Two runners carry our spraying quadcopter on the ground, one under each pair of legs. You have the runner.

Datum: midway between the two legs. Their fittings are centred 70 mm fore and aft of it, each with an 18.2 mm bore, 32 mm long, and one M3 screw across the middle, 19° from horizontal. Rubber feet push onto both ends of the runner and bear on the ground about 16 mm in from its ends.

The machine must not tip fore or aft on a 15° slope, with its centre of mass up to 450 mm high and 25 mm off the middle. Leave a good reserve for wind. Folded, it travels in a box, so keep the runner under 600 mm. In a hard landing each foot is pushed up with 380 N. If something has to bend, let it be this piece, and make it cheap to replace. 2,400 a year, used in mud and spray.

Length comes from the slope. At 486 mm the feet bear 227 mm from the middle, so the machine tips at atan((227 - 25) / 450) = 24°, well past 15°. A longer runner would steady it further, but the overhang beyond the legs bends it.

That overhang is the load case. From foot to leg is 243 - 16 - 70 = 157 mm, so 380 N makes 60 N m. An 18 mm tube with a 1.5 mm wall has a section modulus of 296 mm³: about 200 MPa. 6061-T6 yields near 275, which survives the landing and still leaves the runner as the piece that gives in a worse one.

It is plain tube, sawn, with two 3.2 mm cross holes drilled in a jig 173 mm from each end. The holes lie only 19° from the neutral line of the bending, so they cost little strength. Anodising covers the outside, the ends and the holes. Deep in the 15 mm bore the film runs thin, and there the 6061 has to stand the wet nearly bare.

The part in CadQuery (millimetres):

```python
"""Skid. It runs along z from one end at z = 0; the datum midway between the legs is at z = 243. The screws lie along x."""

import cadquery as cq

LEG_Y = 70
SKID_D = 18
GEAR_WALL = 1.5
SKID_LENGTH = 486

SKID_HOLES = (
    cq.Workplane("YZ", origin=(0, 0, SKID_LENGTH / 2))
    .pushPoints([(0, y) for y in (-LEG_Y, LEG_Y)])
    .circle(3.2 / 2)
    .extrude(SKID_D, both=True)
)

piece = (
    cq.Workplane("XY")
    .circle(SKID_D / 2)
    .circle(SKID_D / 2 - GEAR_WALL)
    .extrude(SKID_LENGTH)
    .cut(SKID_HOLES)
)

result = piece
```
